Height on an arm-support vest is set by sliding a tube through a block and clamping it; this part is the inner half of that clamp. It sits inside the tube, whose bore is 26 mm and which has a lengthwise slot 4.2 mm wide. Two M4 screws, 9 mm apart along the tube, come through the block and the slot. One is a set screw, on which this part hangs for good. The other is 12 mm long under its head, which bears 17.5 mm from the tube's axis, and it pulls this part against the tube's wall. The clamp must hold 63 N along the tube with a good margin, and slide freely when loosened. At the highest setting the tube ends 15.5 mm above the middle of the screw pair. Yearly need: 600.

A turned ring of 6061 does this job. Its 25.6 mm outside is 0.4 mm smaller than the bore, so it slides when loose and still bears on the wall beside the slot when drawn up.

The two M4 threads go through one wall only, which is 5.55 mm thick, or 1.4 times the screw's diameter. At about 1.9 kN of screw force and a friction of 0.15, the tube's wall is held on both faces with some 570 N, nine times the load.

The 14.5 mm bore gives the 12 mm screw's tip room, since it comes 2 mm through the wall. It also brings the weight from 24 to 16 g. A length of 17 mm leaves 4 mm of metal beyond each screw's centre and stays inside the tube at every setting. The holes are drilled and tapped in a jig.

CAD program (CadQuery, mm):

```python
"""Clamp nut. Hangs in the stem on the guide screw, which stays in it; the clamp screw draws it against the stem's wall, and that against the foot block."""

import cadquery as cq

SLUG_D, SLUG_BORE, SLUG_L = 25.6, 14.5, 17
CLAMP_Z = 10.5
CLAMP_PITCH = 9
CLAMP_HOLES = (CLAMP_Z - CLAMP_PITCH / 2, CLAMP_Z + CLAMP_PITCH / 2)

clamp_holes = (
    cq.Workplane("XZ")
    .pushPoints([(0, z - CLAMP_Z) for z in CLAMP_HOLES])
    .circle(4 / 2)
    .extrude(SLUG_D)
)

piece = (
    cq.Workplane("XY")
    .cylinder(SLUG_L, SLUG_D / 2)
    .edges("%CIRCLE")
    .chamfer(0.5)
    .faces(">Z")
    .workplane(origin=(0, 0, 0))
    .hole(SLUG_BORE)
    .cut(clamp_holes)
)

result = piece
```
